- Hangs under a microscope's moving stage and carries the upright spindle of its two coaxial control knobs.
- Datum: the stage's flat underside and the spindle's axis; heights are measured downward.
- The stage is hollow above the post. It bears only with its outboard rim, whose inner edge is 8.5 mm from the axis, and with two bosses about 6.5 mm wide. Each boss has an M3 thread, 6 mm deep, 13 mm to the side of the axis and 5 mm outboard, and ends about 3.2 mm inboard of the thread's centre.
- Spindle: 7.47 mm in diameter. Its pinion, 10 mm across, lies at 6.6 to 9.9 mm and rests on a slip washer, 11 mm across, whose lower face is at 10.4 mm.
- A fixed rack passes on the inboard side, at 6.5 to 9.5 mm, its tooth tips 4 mm from the axis. Over 30 mm of travel nothing may touch it.
- Below, a spring washer of 8.2 x 14 mm presses upward with 15 N; its upper face is at 38 mm.
- A hand may push the lower knob sideways with 20 N at 74.5 mm.
- Wiped with 70% ethanol; greased bearing; 5 to 40 °C.
- 4,000 a year.

A tube, a foot and an open pinion chamber in one small piece would take much milling. Zinc die casting forms them together, and only the bearing is reamed and the screw holes drilled.

- **Bearing.** 7.5 mm bore, 27.6 mm long. With 0.03 mm of play, the spindle can't lean enough to disturb the mesh.
- **Chamber.** About 12.4 mm wide at the 10 mm pinion and open on the inboard side. The legs end 3.4 mm from the axis, 0.6 mm short of the rack's teeth, and the floor passes 0.9 mm under the rack.
- **Hollow legs.** Their walls are about 2 to 4 mm thick and their tops 5 mm; solid ones would cool slowly and become porous.
- **Tube.** 14.3 mm at the foot, tapering for release. A 20 N push, 61.5 mm below, makes 1,230 N mm on 265 mm³, or 5 MPa.
- **Fixing.** Two M3 screws stand 26 mm apart, one on either side of the chamber. The same push, outward, pulls on them with 20 x 74.5 / 5.7 = 261 N, about 130 N each. Hollows that open upward would leave no seat at the screws: 6.8 mm wide, they would lie under the stage's 6.5 mm bosses. Only the rim would bear, 3.5 mm outboard of the screws, and tightening them would tilt the post. So the hollows open downward and leave 5 mm of metal under the stage, for M3 x 10 screws. Their heads sit up in the hollows, and 5 mm of each screw enters the stage's thread. An inward push then tips the post about the bosses' edges and pulls with 20 x 74.5 / 3.2 = 466 N, about 233 N each, which M3 screws bear easily.

The part in FreeCAD (millimetres):

```python
"""Control post. The spindle's axis is z, which points up; the stage's underside is at z = 128.5, and the rack passes on the +y side."""

from math import radians, tan
import FreeCAD as App
import Part
from FreeCAD import Vector

UP = Vector(0, 0, 1)
DOWN = Vector(0, 0, -1)
SIDES = (-1, 1)
SHIM = 0.5


def slope(angle):
    return tan(radians(angle))


def outline(x, y, z, r):
    """A rectangle with round corners at height z."""
    (x0, x1), (y0, y1) = x, y
    return Part.Wire([
        Part.makeLine(Vector(x0 + r, y0, z), Vector(x1 - r, y0, z)),
        Part.makeCircle(r, Vector(x1 - r, y0 + r, z), UP, 270, 360),
        Part.makeLine(Vector(x1, y0 + r, z), Vector(x1, y1 - r, z)),
        Part.makeCircle(r, Vector(x1 - r, y1 - r, z), UP, 0, 90),
        Part.makeLine(Vector(x1 - r, y1, z), Vector(x0 + r, y1, z)),
        Part.makeCircle(r, Vector(x0 + r, y1 - r, z), UP, 90, 180),
        Part.makeLine(Vector(x0, y1 - r, z), Vector(x0, y0 + r, z)),
        Part.makeCircle(r, Vector(x0 + r, y0 + r, z), UP, 180, 270),
    ])


def block(x, y, z, draft, r):
    """A block with round corners from z[0] to z[1], narrowing by the draft."""
    start, end = z
    inset = abs(end - start) * slope(draft)
    narrowed = outline((x[0] + inset, x[1] - inset), (y[0] + inset, y[1] - inset), end, r - inset)
    return Part.makeLoft([outline(x, y, start, r), narrowed], True, True)


STAGE_Z = (128.5, 146)
CONTROL_SCREWS = [(side * 13, -5) for side in SIDES]
POST_D, POST_END, CONTROL_Z, SPINDLE_D = 14, 90.5, (115.5, STAGE_Z[0]), 7.5
Y_PINION_Z = (118.6, 121.9)
POST_FLOOR = Y_PINION_Z[0] - SHIM
SEAT_T = 5  # metal between the screws' heads and the stage's bosses

floor, (bottom, top) = POST_FLOOR, CONTROL_Z
length, radius = bottom - POST_END, (POST_D + 0.3) / 2

post = block((-18.5, 18.5), (-11, 9), (bottom, floor), 1, 1.5).multiFuse([
    block((-18.4, 18.4), (-10.9, 3.4), (floor, top), 1, 1.5),
    Part.makeCone(radius, radius - length * slope(0.8), length, Vector(0, 0, bottom), DOWN),
])

post = post.cut(block((-6.5, 6.5), (-8, 12), (top, floor), 2, 2))
for x, y in CONTROL_SCREWS:  # the legs' hollows open downward, and take the screws' heads
    post = post.cut(block((x - 3.4, x + 3.4), (y - 3.6, y + 6), (bottom, top - SEAT_T), 2, 2))
    post = post.cut(Part.makeCylinder(3.4 / 2, SEAT_T + 1, Vector(x, y, top - SEAT_T - 0.5)))
post = post.cut(Part.makeCylinder(SPINDLE_D / 2, 30 + 0.5, Vector(0, 0, floor + 0.5), DOWN))

result = post.removeSplitter()
Part.show(result)
```
